Inside each cup of an earmuff, a sound absorber is wanted round the ear, 300,000 a year. It lies on the back of a flat seat whose oval opening, 65 x 43 mm, is the datum, and the wearer pulls it out through that opening twice a year. The cup's wall stands 46.4 mm below the middle; above, it leans in to 42 mm at a height of 8 mm over the seat. A boss stands 32 mm to either side.

A second absorber, 67 x 55 mm, lies behind and must be kept at least 6 mm off the seat, clear of the ear. The maker's presses take soft sheet up to 12 mm thick. Sweat reaches this space.

Open polyether foam absorbs sound and squeezes through the opening by hand. A flat ring can be cut from slab with a steel-rule die, the cheapest way to make a part that is thrown away twice a year.

It is 8 mm thick, which holds the rear absorber clear of the ear. Its opening is 70 x 48 mm, wider than the seat's all round, so no foam edge hangs into the ear's space. It is still narrower than the 55 mm of the rear absorber, which therefore rests on the ring's long sides.

The outline is 90 x 64 mm and sits 2 mm low, because the wall leans in at the top. It just meets the two bosses, and it is up to 1 mm oversize at the ends, so light squeeze keeps it in place without glue.

The model, in FreeCAD:

```python
"""Ring liner."""

from math import cos, radians, sin
import FreeCAD as App
import Part
from FreeCAD import Vector

cup_a = 50
oval_angle = 55
cup_b = 39
ring_t, ring_a, ring_b, ring_x, ring_inset = 8, 45, 32, -2, 15


def polar(radius, angle):
    return radius * cos(radians(angle)), radius * sin(radians(angle))


def oval_radii(a, b):
    """End and side radius of a four-arc oval with half axes a and b."""
    c, s = polar(1, oval_angle)
    apart = (a - b) / (c + s - 1)
    return a - apart * c, b + apart * s


def oval(a, b):
    end_r = oval_radii(a, b)[0]
    dx, y = polar(end_r, oval_angle)
    x = a - end_r + dx
    arcs = [
        Part.Arc(Vector(x, y, 0), Vector(0, b, 0), Vector(-x, y, 0)),
        Part.Arc(Vector(-x, y, 0), Vector(-a, 0, 0), Vector(-x, -y, 0)),
        Part.Arc(Vector(-x, -y, 0), Vector(0, -b, 0), Vector(x, -y, 0)),
        Part.Arc(Vector(x, -y, 0), Vector(a, 0, 0), Vector(x, y, 0)),
    ]
    return Part.Face(Part.Wire([arc.toShape() for arc in arcs]))


def cup_oval(inset=0):
    return oval(cup_a - inset, cup_b - inset)


# its opening is wider than the seat's
ring = (
    oval(ring_a, ring_b)
    .extrude(Vector(0, 0, ring_t))
    .translated(Vector(ring_x, 0, 0))
    .cut(cup_oval(ring_inset).extrude(Vector(0, 0, ring_t)))
)

result = ring
Part.show(result)
```
